We need a plain bearing for each finger of a small gripper, 3,000 a year.

It sits in a 7.5 H8 hole through a steel finger 13.7 mm wide, and turns with it on a fixed, hardened pin of 4.97 mm. The finger swings through 20 degrees, up to 150 times a minute, between two anodised aluminium cheeks 14 mm apart. The steel must not rub on those cheeks. The worst radial load is 490 N. Grease is renewed now and then; expect some dust.

Two surfaces bear here: the bore on the pin, and the ends on the cheeks. Brass C360 runs well with grease on both, and turns and reams quickly from bar in one chucking.

The length is 13.94 mm. That leaves 0.06 mm of side play in the slot and puts each end 0.12 mm proud of the finger, so brass meets the cheek before steel does. I face the ends to ±0.01 mm, because they set that play.

The outside is 7.53 mm, a light press in the finger. Pressing closes the bore a little, so I ream it to 5.02 mm beforehand. At 490 N the pressure is 490 / (4.97 x 13.3) = 7.4 MPa. Outer edges get only a 0.2 mm chamfer, to keep the narrow end faces wide enough to bear.

The model, in build123d:

```python
"""Pivot bush."""

from build123d import *

EDGE = 0.3
SMALL_EDGE = 0.2  # beside a narrow face that bears
SLOT_W = 14
PIVOT_D = 5
BUSH_D, BUSH_PRESS = 7.5, 0.03
BUSH_LENGTH = SLOT_W - 0.06  # its ends take the side thrust, and keep the finger off the cheeks
BUSH_BORE = PIVOT_D + 0.02  # closes to size as the bush is pressed in
outside = BUSH_D + BUSH_PRESS
bore = BUSH_BORE
length = BUSH_LENGTH

with BuildPart() as bush:
    Cylinder(outside / 2, length)
    chamfer(bush.edges().filter_by(GeomType.CIRCLE), SMALL_EDGE)
    Hole(bore / 2)
    chamfer(bush.edges(Select.LAST).filter_by(GeomType.CIRCLE), EDGE)

result = bush.part
```
